This hollow corner joins a robot's elbow drive to its forearm tube. The datum is the point where the elbow axis crosses the tube's axis at right angles.
- Drive side: a turning flange 116 mm across, its face 55.15 mm from the datum. It has a pilot 89.96 across and 4 long with an O-ring on it, and takes ten M4 screws on a 100 mm circle, at 30° steps. The places nearest to and farthest from the tube are left out; the farthest takes a 3 mm dowel.
- Tube side: a tube 75 mm across, bored 69.6 for 21 mm. Its end stands 68 mm from the datum. It has six countersunk holes for M3 screws, 10 mm from that end and at 60° steps, two of them square to the elbow axis.
- Load: 150 N m from the drive, either way.
- Four wires pass from flange to tube, and a fitter must be able to guide them round the corner.
- Packing room, IP54, visible surface.
- Quantity: 3,000 a year.

The piece must turn 90° while shrinking from 116 to 75 mm, and stay hollow. Milling that inside from solid is hopeless, and a welded elbow would need straightening. A gravity die casting in A356 round a sand core gives it in one piece, and 3,000 a year pays for the die.

The walls are 5 mm. At the drive end a 9 mm thick ring carries the M4 threads, over two diameters of hold. It is bored to 90 mm for the pilot and O-ring.

At the other end a spigot 69.5 mm across and 20 long enters the tube, with 0.05 all round for adhesive; six radial M3 screws back the bond. Its bore is 59.5, so 150 N m gives 150,000 × 34.75 / 530,000 = 10 MPa.

A 12 mm hole on the outer corner lets a fitter hook the wires round; a sealing plug closes it. The M4 and M3 threads open into the hollow too, the M4 ones outside the O-ring, so their screws go in with thread locker, which seals them for IP54. Both ends are milled after casting, and the outside is powder coated.

The model, in FreeCAD:

```python
"""Elbow bend."""

import math

import FreeCAD as App
import Part
from FreeCAD import Vector


class LARGE:
    r, port_x = 58, 69.65  # barrel and port
    m, seam_r, hub_r = 4, 50, 45  # keyhole seam under the flat ring
    port_ring = 9  # inside of the casting


class SMALL:
    port_z, port_x = 46.65, 48


PRESS = 0.01
LEAD_IN = 0.5
SPIGOT = 4
SEAM_ANGLES = [a for a in range(30, 360, 30) if a != 180]  # five screws each side of the dowel
DOWEL, DOWEL_LENGTH, DOWEL_OUT = 3, 8, 2.3
FORE_R = 37.5
TUBE_SPIGOT = 20
SPIGOT_WALL = 5
TUBE_SCREWS = 6
SOCKET_WALL, TUBE_BOND = 2.7, 0.05  # the tubes' ends are bored to this wall, and bonded on their spigots with epoxy
BEND_Y, BEND_Z = LARGE.port_x + SMALL.port_z + SMALL.port_x - WRIST_OFFSET if False else LARGE.port_x + SMALL.port_z + SMALL.port_x - 109.15, 68
BEND_ROWS = [(0, BEND_Y, 0, LARGE.r), (4, 48.5, 0.5, 57), (18, 31.5, 6, 53), (39, 14, 21, 47), (63, 3, 42, 42), (84, 0, 61, 38.5), (90, 0, BEND_Z, FORE_R)]  # turn, y, z, radius
BEND_PLUG, BEND_PLUG_HEAD, BEND_PLUG_AT, BEND_PLUG_TILT = 12, 15.5, (0, 14.3, -41.8), 33
THREAD_PITCH = {2: 0.4, 3: 0.5, 4: 0.7, 5: 0.8, 6: 1, 8: 1.25}


def polar(radius, angle, z=0):
    return Vector(radius * math.cos(math.radians(angle)), radius * math.sin(math.radians(angle)), z)


def evenly(count):
    return [(k + 0.5) * 360 / count for k in range(count)]


def frame(origin, x, z):
    x, z = Vector(*x), Vector(*z)
    return App.Placement(Vector(*origin), App.Rotation(x, z.cross(x), z, "ZXY"))


def outward(radius, angle, z):
    """A place on a cylinder, with z out of it."""
    turn = App.Placement(Vector(0, 0, 0), App.Rotation(Vector(0, 0, 1), angle))
    return turn * frame((radius, 0, z), (0, 0, 1), (1, 0, 0))


def radial(radius, z):
    """The places of the screws round a tube's end."""
    return [outward(radius, a + 90, z) for a in evenly(TUBE_SCREWS)]


def placed(shape, place):
    return shape.transformed(place.toMatrix())


def cylinder_below(radius, height):
    """A cylinder with its top at z = 0."""
    return Part.makeCylinder(radius, height, Vector(0, 0, -height))


def half_section(points):
    """A face through (radius, z) points, to be revolved about z."""
    corners = [Vector(r, 0, z) for r, z in points]
    return Part.Face(Part.makePolygon(corners + corners[:1]))


def drilled_depth(m, depth):
    return depth + 3 * THREAD_PITCH[m]


def blind_hole(d, depth, pilot, drilled):
    """A tapped or reamed hole below z = 0, with its pilot and the drill's point."""
    section = half_section([(0, 0), (0, -drilled - 0.18 * pilot), (pilot / 2, -drilled), (pilot / 2, -depth), (d / 2, -depth), (d / 2, 0)])
    return section.revolve(Vector(0, 0, 0), Vector(0, 0, 1), 360)


def tapped(m, depth):
    return blind_hole(m, depth, m - THREAD_PITCH[m], drilled_depth(m, depth))


def reamed(d, depth):
    return blind_hole(d, depth, d - 0.2, depth + 1)


def seam_thread(j):
    return j.port_ring + 2


def seam_holes(j):
    """Lead-in, ten threads and the dowel hole of a seam's fixed face."""
    holes = [Part.makeCone(j.hub_r, j.hub_r + LEAD_IN, LEAD_IN, Vector(0, 0, -LEAD_IN))]
    thread = tapped(j.m, seam_thread(j))
    holes += [thread.translated(polar(j.seam_r, a)) for a in SEAM_ANGLES]
    holes.append(reamed(DOWEL - 2 * PRESS, DOWEL_LENGTH - DOWEL_OUT).translated(Vector(j.seam_r, 0, 0)))
    return Part.makeCompound(holes)


BEND_FACE = frame((0, BEND_Y, 0), (0, 0, -1), (0, 1, 0))
BEND_PLUG_SEAT = App.Placement(Vector(*BEND_PLUG_AT), App.Rotation(Vector(1, 0, 0), 180 - BEND_PLUG_TILT))
FORE_SPIGOT_R = FORE_R - SOCKET_WALL - TUBE_BOND


def bend_body(wall=0):
    rows = []
    for turn, y, z, radius in BEND_ROWS:
        row = Part.Wire(Part.makeCircle(radius - wall))
        row.Placement = App.Placement(Vector(0, y, z), App.Rotation(Vector(1, 0, 0), 90 - turn))
        rows.append(row)
    return Part.makeLoft(rows, True, False, False, 8)


def bend_room():
    """The bend's core, behind the screw ring and through the spigot"""
    low = -100
    behind = Part.makeBox(200, BEND_Y - LARGE.port_ring - low, BEND_Z - SPIGOT_WALL - low, Vector(-100, low, low))
    room = bend_body(SPIGOT_WALL).common(behind)
    room = room.fuse(placed(cylinder_below(LARGE.hub_r - 1, LARGE.port_ring), BEND_FACE))
    room = room.fuse(Part.makeCylinder(FORE_SPIGOT_R - SPIGOT_WALL, TUBE_SPIGOT + SPIGOT_WALL, Vector(0, 0, BEND_Z - SPIGOT_WALL)))
    return room.removeSplitter()


spigot = Part.makeCylinder(FORE_SPIGOT_R, TUBE_SPIGOT, Vector(0, 0, BEND_Z))
spigot = spigot.makeChamfer(LEAD_IN, [e for e in spigot.Edges if abs(e.CenterOfMass.z - BEND_Z - TUBE_SPIGOT) < 1e-4])

bend = bend_body().fuse(spigot).removeSplitter()
bend = bend.cut(bend_room())
bend = bend.cut(placed(cylinder_below(LARGE.hub_r, SPIGOT + LEAD_IN), BEND_FACE))
bend = bend.cut(placed(seam_holes(LARGE), BEND_FACE))
for place in radial(FORE_R, BEND_Z + TUBE_SPIGOT / 2):
    bend = bend.cut(placed(cylinder_below(1.5, 10), place))
# the wires are fished through here
bend = bend.cut(placed(Part.makeCylinder(BEND_PLUG_HEAD / 2 + 0.25, 5), BEND_PLUG_SEAT))
bend = bend.cut(placed(cylinder_below(BEND_PLUG / 2, 8), BEND_PLUG_SEAT))

result = bend.removeSplitter()
Part.show(result)
```
